Carries the works of a five-drum turn counter on a coil winder. 5,000 a year, indoors, damp or dry.

- Datum: the frame's flat seat and the axis of its one M3 screw, at mid-width. The seat has room from 38 mm below to 20 above.
- A 0.8 mm cover wraps top, front and bottom within that height.
- Drum axle: 31.9 mm ahead, 19.6 below, in pressed bushes of 5.54 mm diameter. The drums are 33 mm across and read from 30° above level.
- Reset shaft: 8 mm, 13.5 ahead, 1.6 above. It swings 33°.
- A loose pinion shaft, 76.4 mm long, must stay in endways.
- The reset carrier's flat back rests 5 mm ahead, 22 below. Its return spring needs a fixed point for one leg, above the reset shaft.
- A flat comb spring is screwed on 14 mm above.
- Load: 60 N from a thumb, 61 mm from mid-width.

The body has to hold two shafts square across 80 mm and close in a row of small parts. One blank of 1.5 mm DC01 sheet, stamped and bent, gives a back, two sides and two lips.

The sides carry the bushes and the reset shaft. They stand 77 mm apart inside, so the 76.4 mm pinion shaft has 0.6 mm of play and needs no clips. Their front edges follow the cover: upright below, then sloping 21 mm from the axle, square to the reader's line of sight.

The lips at top and bottom are 66 mm wide and reach 14 mm from the seat. Each has two holes for M3 clinch nuts, because 1.5 mm sheet is too thin for a good thread. The upper pair holds the comb spring and the lower pair the cover. A 2 mm notch in the upper lip catches the return spring's leg.

A dimple pressed 3.5 mm into the back gives the carrier its stop at 5 mm, without an added part.

The part in CadQuery (millimetres):

```python
"""Counter body, placed as on the coil winder: x across, y ahead, z up.

The frame's seat is at y = 8 and the axis of its M3 screw at x = 0, z = 120.
"""

from math import cos, radians, sin
import cadquery as cq


def polar(r, angle, at=(0, 0)):
    return at[0] + r * cos(radians(angle)), at[1] + r * sin(radians(angle))


MODULE = 1
PINION_Z, WHEEL_Z, CRANK_Z, TAKEOFF_Z = 19, 38, 76, 48
COUNTER_Z = 60  # one count for each turn of the spindle
TO_LAY, TO_CRANK, TO_AXLE = 212, 282, 0
SPINDLE = (0, 162)
LAY = polar(MODULE * (PINION_Z + WHEEL_Z) / 2, TO_LAY, SPINDLE)
CRANK = polar(MODULE * (PINION_Z + CRANK_Z) / 2, TO_CRANK, LAY)
SWELL = 0.2  # room for the nylon counter gear in damp air
AXLE = polar(MODULE * (TAKEOFF_Z + COUNTER_Z) / 2 + SWELL, TO_AXLE, CRANK)
SEAT, SEAT_LOW, LEDGE = 8, 82, 140  # milled seat of the counter
MOUNT_Z = 120
DRUMS = 5
WINDOW_AT = 30
PIVOT_AT = 131
PIVOT_R = 28
PIVOT = polar(PIVOT_R, PIVOT_AT, AXLE)
CASE = 40
BODY_T = 1.5
COVER_T = 0.8
INSIDE, CASE_LOW, CASE_TOP, CASE_FRONT, SLOPE, CASE_R = CASE - BODY_T, SEAT_LOW + 1, LEDGE - COVER_T - 0.1, AXLE[0] + 24, 21, 2
CLIP_T = 0.6
BUSH_D = 5.5
BUSH_L = 3
BUSH_T = 0.75
END_PLAY = 0.1  # at each end of a pinion, and of the one bush that locates the axle
STACK_END = CASE + BUSH_T - BUSH_L - END_PLAY - CLIP_T
DRUM_PITCH = 13.8
DRUM_GAP = 0.05
DRUM_NOSE = 0.15
BAND = (4.8, 9.8)
HEART_W = 2.7
DRUM_X = [STACK_END - (DRUMS - i) * DRUM_PITCH for i in range(DRUMS)]
SIDE_ROOM = 0.7
FIN_T = 1.4
CARRY_X = [x - DRUM_PITCH + BAND[1] + SIDE_ROOM for x in DRUM_X]
CARRY_W, CARRY_L = DRUM_X[0] + BAND[0] - SIDE_ROOM - CARRY_X[0], DRUM_PITCH - FIN_T - 2 * END_PLAY
FIN_X = [CARRY_X[0] - END_PLAY - FIN_T / 2 + i * DRUM_PITCH for i in range(DRUMS + 1)]
FINGER_X = [x + (HEART_W - DRUM_GAP - DRUM_NOSE) / 2 for x in DRUM_X]
DIMPLE_D, DIMPLE_H, DIMPLE_X, DIMPLE_Z, CLINCH_D = 4, 3.5, FINGER_X[2], 98, 4.2
RESET_HOLE = 8.1
LEAF_X = [x + (CARRY_W + CARRY_L) / 2 for x in CARRY_X]
LIP_Y, LIP_Z, LIP_W, LIP_SCREWS = 22, 134, 66, [(x + DRUM_PITCH / 2, 16.5) for x in (LEAF_X[0], LEAF_X[-2])]
SPRING_X = FIN_X[2] + 2.5
NOTCH = 2


def case_corners():
    """The three front corners of the counter's case."""
    a = radians(WINDOW_AT)
    knee = AXLE[1] + (SLOPE - (CASE_FRONT - AXLE[0]) * cos(a)) / sin(a)
    brow = AXLE[0] + (SLOPE - (CASE_TOP - AXLE[1]) * sin(a)) / cos(a)
    return [(CASE_FRONT, CASE_LOW), (CASE_FRONT, knee), (brow, CASE_TOP)]


def block(width, back, low, high, axis, r):
    """A block from the back to the lips' edge, its two back edges along an axis rounded."""
    return (
        cq.Workplane("XY", origin=(0, back, low))
        .box(width, LIP_Y - back, high - low, centered=(True, False, False))
        .edges(f"|{axis} and <Y")
        .fillet(r)
    )


def body_shell():
    """The counter's back, with two sides and two lips."""
    t = BODY_T
    relief = 2 * t + 1
    low, high = CASE_LOW + relief, LIP_Z - relief

    cheeks = (
        cq.Workplane("YZ")
        .workplane(offset=INSIDE)
        .polyline([(SEAT + relief, CASE_LOW), *case_corners(), (SEAT + relief, CASE_TOP)])
        .close()
        .extrude(t)
        .edges("|X and (not <Y)")
        .fillet(CASE_R)
        .mirror("YZ", union=True)
    )
    sides = block(2 * CASE, SEAT, low, high, "Z", 2 * t).cut(
        block(2 * INSIDE, SEAT + t, low, high, "Z", t)
    )
    lips = block(LIP_W, SEAT, CASE_LOW, LIP_Z, "X", 2 * t).cut(
        block(LIP_W, SEAT + t, CASE_LOW + t, LIP_Z - t, "X", t)
    )

    notch = cq.Workplane("XY", origin=(SPRING_X, LIP_Y, LIP_Z)).box(NOTCH, 2 * NOTCH, 3 * t)
    lip_holes = (
        cq.Workplane("XY", origin=(0, 0, CASE_LOW - t))
        .pushPoints(LIP_SCREWS)
        .circle(CLINCH_D / 2)
        .extrude(LIP_Z - CASE_LOW + 2 * t)
    )
    mount_hole = (
        cq.Workplane("XZ", origin=(0, SEAT, MOUNT_Z))
        .circle(CLINCH_D / 2)
        .extrude(2 * t, both=True)
    )
    return sides.union(lips).union(cheeks).cut(notch).cut(lip_holes).cut(mount_hole)


def dimple(y):
    """The cone of the dimple, with its wide end at y."""
    return cq.Workplane(
        obj=cq.Solid.makeCone(
            DIMPLE_D / 2 + DIMPLE_H,
            DIMPLE_D / 2,
            DIMPLE_H,
            pnt=cq.Vector(DIMPLE_X, y, DIMPLE_Z),
            dir=cq.Vector(0, 1, 0),
        )
    )


# the dimple that the carrier rests on
body = body_shell().union(dimple(SEAT + BODY_T)).cut(dimple(SEAT))

for axis, d in ((AXLE, BUSH_D), (PIVOT, RESET_HOLE)):
    body = body.cut(
        cq.Workplane("YZ").center(*axis).circle(d / 2).extrude(2 * CASE, both=True)
    )

result = body
```
